The outer arm of a demolition robot is a box beam whose upper end straddles the 64 mm wide boom. This is one of its two side plates, 70 mm apart inside.

Positions from the elbow pin (mm forward, down):
- Elbow pin, 20 mm: 0, 0. Ram pin, 20 mm: 106, 219.
- Bosses, 40 mm: 187, 882 and 187, 974 (wrist).
- M5 cable clips: 154, 127; 183, 400; 181, 715.

Also:
- Plates 5 mm thick and 70 wide close the beam in front and behind.
- The ram pushes with up to 39 kN, shared by two plates. Rings or collars will be welded round both 20 mm pins.
- Bending just below the ram pin: 5.7 kN m.
- Hands touch the edges. Wet, dusty.
- 100 a year.

Elbow and ram pins lie well behind the line of the wrist, so the plate becomes an L: a broad head over the boom and a straight leg down to the wrist. Cutting it whole from 5 mm S355 keeps butt welds out of the neck, where bending is greatest.

The leg is 70 mm deep. With the two closing plates the section modulus is about 29,300 mm³, so 5.7 kN m gives 194 MPa nominal. Stress gathers in the inner corner of the neck, so that corner has a 60 mm radius. It is still the place to watch.

At the tip, a 35 mm radius leaves about 15 mm of metal round the wrist boss. At the ram pin 19.6 kN on 5 mm alone would press with 196 MPa, so the welded rings are needed; the plate reaches at least 34 mm from the pin's centre, which gives them room.

Pin holes are reamed after welding. The clip holes are tapped, and the outline's edges are broken on both faces.

CAD program (build123d, mm):

```python
"""Stick side: a side plate of the outer arm. The elbow pin is at 0, 0; forward is -x and down is -y."""

import math
from build123d import *

PIN_D = 20
BOSS_D = 40
WALL = 5
STICK_MID = -187
STICK_R = 35
STICK_TOP = 47
ROD_PIN = (-106, -219)
ROCKER_PIN = (STICK_MID, -882)
WRIST_ON_STICK = (STICK_MID, -974)
STICK_HEAD = [(35, STICK_TOP, 24), (35, -46, 18), (-72, -46, 20), (-72, -243, 30), (-147, -290, 60), (STICK_MID + STICK_R, -360)]
CORD_CLIPS = [((-154, -127), -73), ((-183, -400), 0), ((-181, -715), 0)]  # screw on the stick, and the way from it to the cord


def turned(point, degrees, origin=(0, 0)):
    """Turns a point about 0, 0, then shifts it by origin."""
    c, s = math.cos(math.radians(degrees)), math.sin(math.radians(degrees))
    return origin[0] + c * point[0] - s * point[1], origin[1] + s * point[0] + c * point[1]


def circle(radius, count=8, phase=0.5):
    return [turned((radius, 0), (i + phase) * 360 / count) for i in range(count)]


def outline(corners):
    """A face through corners; a third number rounds that corner."""
    runs = []
    for before, corner, after in zip(corners[-1:] + corners[:-1], corners, corners[1:] + corners[:1]):
        at = Vector(*corner[:2])
        back, on = ((Vector(*p[:2]) - at).normalized() for p in (before, after))
        half, radius = math.radians(back.get_angle(on)) / 2, corner[2] if len(corner) > 2 else 0
        reach = radius / math.tan(half)
        runs.append((at + back * reach, at + (back + on).normalized() * (radius / math.sin(half) - radius), at + on * reach) if radius else (at, None, at))
    edges = []
    for (start, crown, end), following in zip(runs, runs[1:] + runs[:1]):
        if crown is not None:
            edges.append(Edge.make_three_point_arc(start, crown, end))
        if (following[0] - end).length > 1e-6:
            edges.append(Edge.make_line(end, following[0]))
    return enclosed(edges)


def enclosed(edges):
    face = Face(Wire(edges))
    return face if face.normal_at().Z > 0 else -face


def discs(points, diameter, plane, sides=0):
    face = outline(circle(diameter / 2 / math.cos(math.pi / sides), sides, 0)) if sides else Face(Wire.make_circle(diameter / 2))
    return [face.moved(Location(plane) * Pos(x, y)) for x, y in points]


def holes(points, diameter, depth=None, plane=Plane.XY):
    """Holes in the part that is being built: right through, or to a depth below the plane."""
    start = plane if depth else plane.offset(2000)
    extrude(discs(points, diameter, start), -(depth or 4000), dir=plane.z_dir, mode=Mode.SUBTRACT)


tip, outer, inner = WRIST_ON_STICK[1] - STICK_R, STICK_MID - STICK_R, STICK_MID + STICK_R
with BuildPart() as side:
    extrude(outline([(outer, STICK_TOP, 2), *STICK_HEAD, (inner, tip, STICK_R), (outer, tip, STICK_R)]), WALL)
    holes([ROCKER_PIN, WRIST_ON_STICK], BOSS_D + 0.4)
    holes([(0, 0), ROD_PIN], PIN_D)
    holes([at for at, _ in CORD_CLIPS], 5)

result = side.part
```
